- Carries a steel pad for a dial indicator stand directly on a measuring machine's granite, so that readings don't depend on the sheet deck round it.
- Datum: pad's centre and the granite's top; u along the pad's long side, v toward the rotary table, in mm.
- Pad: 80 (u) x 72 (v), underside 202 above the granite, M5 threads in it at u = ±32, v = -21. It is fitted to the pillar first.
- Granite: M10 threads at u = ±51, v = -21; the stone ends at v = -60.
- Spindle support: 120 high, its rounded corner comes out to v = -1.
- Deck: opening 82 x 74 round the pad's centre, 200 to 202 above the granite. No contact allowed.
- Load: a hand resting on the pad's inner edge, taken as 50 N down at v = 36.
- 40 machines a year, one each.

The spindle support's corner lies almost under the pad's centre, so the pillar has to stand to one side and still hold the pad steady. I mill it in one piece from C45 and blacken it. A single block has no joint between foot and head that could settle.

It is 30 mm thick, from v = -36 to -6. That keeps nearly 5 mm from the support and 1 mm from the deck's opening.

The 50 N acts 57 mm from the pillar's axis. On the 36 x 30 mm stem that gives 50 x 57 / (36 x 30² / 6) = 0.5 MPa in bending, so the stem is chosen for stiffness.

The foot is 124 mm wide and 16 mm thick. Its M10 screws at ±51 mm lie outside the 80 mm pad, so a key reaches them from above with the pad already on. The head is 78 mm wide and 11 mm thick. It overhangs the stem by 21 mm on each side, where the pad's M5 screws go in from below.

The part in CadQuery (millimetres):

```python
"""Pad pillar. It carries the indicator pad on the granite, clear of the deck.

The origin lies on the granite's top at u = 0, v = -21; x runs along u, y along v and z up.
"""

import cadquery as cq

DECK_Z = 892
PILLAR_W, PILLAR_T, PILLAR_FOOT, PILLAR_HEAD = 36, 30, 124, 78  # under the indicator pad
GRANITE_TOP = 690
CLEARANCE = {3: 3.4, 4: 4.5, 5: 5.5, 6: 6.6, 8: 9, 10: 11, 12: 13.5, 16: 17.5}
PAD_GRIP, PILLAR_GRIP = 11, 16

PILLAR_H = DECK_Z - GRANITE_TOP

foot, neck = PILLAR_GRIP, PILLAR_H - PAD_GRIP

pillar = (
    cq.Workplane("XY")
    .rect(PILLAR_FOOT, PILLAR_T)
    .extrude(foot)
    .union(cq.Workplane("XY").rect(PILLAR_W, PILLAR_T).extrude(PILLAR_H))
    .union(cq.Workplane("XY", origin=(0, 0, neck)).rect(PILLAR_HEAD, PILLAR_T).extrude(PAD_GRIP))
)

# Round the inside corners where the column meets the foot and the head
pillar = (
    pillar.edges("|Y")
    .filter(lambda e: abs(abs(e.Center().x) - PILLAR_W / 2) < 0.01)
    .fillet(7.5)
)

# M10 screws through the foot, M5 screws through the head
pillar = (
    pillar.faces("<Z")
    .workplane(origin=(0, 0, 0))
    .rarray(PILLAR_FOOT - 22, 1, 2, 1)
    .hole(CLEARANCE[10], foot)
    .faces(">Z")
    .workplane(origin=(0, 0, PILLAR_H))
    .rarray(PILLAR_HEAD - 14, 1, 2, 1)
    .hole(CLEARANCE[5], PAD_GRIP)
)

result = pillar
```
